A prefilter of 430 x 430 x 21 mm lies on top of a square sheet-metal frame and is changed by hand, without tools. It must slide in and out from the front and still stay down when the unit is tipped or carried. Design the piece that holds it at each side, at the middle of the frame's side wall.

Take the seat under the prefilter as height zero. The side walls are 0.91 mm 304 with outer faces 435 mm apart, and the bend at their top edge has an outside radius of 1.8 mm. Screw heads on the same faces come up to 26 mm below the seat, so stay above them.

Allow for a pull of 30 N upward on one piece while the prefilter is being drawn. It is handled often and wiped with alcohol. We'll order 3,000 a year.

A small angle over each edge makes a slot that the prefilter slides through, with nothing to undo. It is laser-cut from 0.91 mm 304 and bent once, then spot-welded to the side wall, which is the same metal and gauge.

The slot is 22.1 mm high, so a 21 mm prefilter has 1.1 mm of play.

The lip is 12 mm wide and covers 8.6 mm of the prefilter when that lies centred. Pushed 2.5 mm over against one side, it is still held by 6.1 mm at the other.

The upright laps 20 mm down the outside of the wall. That leaves about 18 mm of flat contact for the welds below the wall's bend, and 6 mm above the screw heads.

At 155 mm long, the lip sees 30 x 10.2 / (155 x 0.91² / 6) = 14 MPa under the 30 N pull. Its free corners have a 4 mm radius, because hands pass them.

The part in FreeCAD (millimetres):

```python
"""Prefilter lip."""

import math

import FreeCAD as App
import Part
from FreeCAD import Vector

THIN = 0.91
LIP_L, LIP_W, LIP_H, LIP_LAP = 155, 12, 23, 20  # a prefilter 21 thick slides under the lips

# Section of sheet with a square bend, at the low y end
y = -LIP_L / 2
bend_x, bend_z = -2 * THIN, LIP_H - 2 * THIN  # centre of the bend


def on_bend(radius, angle):
    """Point on the bend, with the angle in degrees from +x towards +z."""
    a = math.radians(angle)
    return Vector(bend_x + radius * math.cos(a), y, bend_z + radius * math.sin(a))


outside = [on_bend(2 * THIN, angle) for angle in (0, 45, 90)]
inside = [on_bend(THIN, angle) for angle in (90, 45, 0)]
foot = Vector(0, y, -LIP_LAP)
foot_back = Vector(-THIN, y, -LIP_LAP)
tip = Vector(-LIP_W, y, LIP_H)
tip_back = Vector(-LIP_W, y, LIP_H - THIN)

section = Part.Wire([
    Part.LineSegment(foot, outside[0]).toShape(),
    Part.Arc(*outside).toShape(),
    Part.LineSegment(outside[2], tip).toShape(),
    Part.LineSegment(tip, tip_back).toShape(),
    Part.LineSegment(tip_back, inside[0]).toShape(),
    Part.Arc(*inside).toShape(),
    Part.LineSegment(inside[2], foot_back).toShape(),
    Part.LineSegment(foot_back, foot).toShape(),
])
lip = Part.Face(section).extrude(Vector(0, LIP_L, 0))

corners = [e for e in lip.Edges
           if abs(e.CenterOfMass.x + LIP_W) < 0.01 and e.Length < 2 * THIN]
lip = lip.makeFillet(LIP_W / 3, corners)

result = lip
Part.show(result)
```
